6,000 a year of the steel core for a brake's friction disc. It carries the lining and passes its torque to a hub on the shaft, while free to slide along it.

- Hub: involute spline, module 2, 34 teeth, 20° pressure angle, tips 72 mm across, hardened.
- Lining: moulded on both sides, as a ring from 86 to 120 mm diameter. It must not depend on adhesion alone.
- The lined disc is 8.8 mm thick in all, and each side needs 3 mm of lining.
- Torque up to 52 N m, either way, mostly at standstill.
- The disc has to centre itself on the hub and find its own place between two plates, within a few tenths of a millimetre.
- Dry, inside a warm motor.

With 3 mm of lining on each side, 8.8 mm leaves 2.8 mm for the core. That is a blanking job, in C45 for the sake of the teeth. The spline is broached after blanking and both faces are ground.

The torque at the pitch radius is 52 / 0.034 = 1.5 kN. Even if only a third of the 34 teeth carry it, each takes about 140 N over 2.8 x 3.6 mm of flank, or 14 MPa. The teeth have 0.1 mm of play, so the disc slides freely but doesn't rattle far.

The outside is 115 mm, 5 less than the lining, so the lining can wrap round the rim and join its two sides there. Eight 6 mm holes on a 99 mm circle let it join through the disc as well, and those plugs carry the torque if the bond lets go. About 10 mm of steel is left between holes and spline.

The part in build123d (millimetres):

```python
"""Brake disc."""

import math
from build123d import *

DISC_T = 2.8
DISC_D = 115
ANCHORS = 8
ANCHOR_D = 6
ANCHOR_R = 49.5
MODULE = 2
TEETH = 34
SPLINE_PLAY = 0.1


def spline(root, tip, play=0.0):
    """Involute teeth of 20 degrees between two radii, thicker by play, with a tooth on x."""
    pitch = MODULE * TEETH / 2
    base = pitch * math.cos(math.radians(20))
    involute = lambda r: math.tan(a := math.acos(min(base / r, 1))) - a
    half = lambda r: math.pi / 2 / TEETH + play / 2 / pitch + involute(pitch) - involute(r)
    spot = lambda r, a: (r * math.cos(a), r * math.sin(a))
    with BuildSketch() as shape:
        with BuildLine():
            for k in range(TEETH):
                a, step = 2 * math.pi * k / TEETH, 2 * math.pi / TEETH
                for side in (-1, 1):
                    ThreePointArc(*[spot(r, a + side * half(r)) for r in (root, pitch, tip)])
                ThreePointArc(spot(tip, a - half(tip)), spot(tip, a), spot(tip, a + half(tip)))
                ThreePointArc(spot(root, a + half(root)), spot(root, a + step / 2), spot(root, a + step - half(root)))
        make_face()
    return shape.sketch


SPLINE_R = MODULE * TEETH / 2
DISC_BORE = 2 * (SPLINE_R - 0.8 * MODULE)


def disc_spline():
    return spline(DISC_BORE / 2, SPLINE_R + 1.2 * MODULE, SPLINE_PLAY)


with BuildPart() as disc:
    with BuildSketch():
        Circle(DISC_D / 2)
        add(disc_spline(), mode=Mode.SUBTRACT)
        with PolarLocations(ANCHOR_R, ANCHORS):
            Circle(ANCHOR_D / 2, mode=Mode.SUBTRACT)
    extrude(amount=DISC_T)

result = disc.part
```
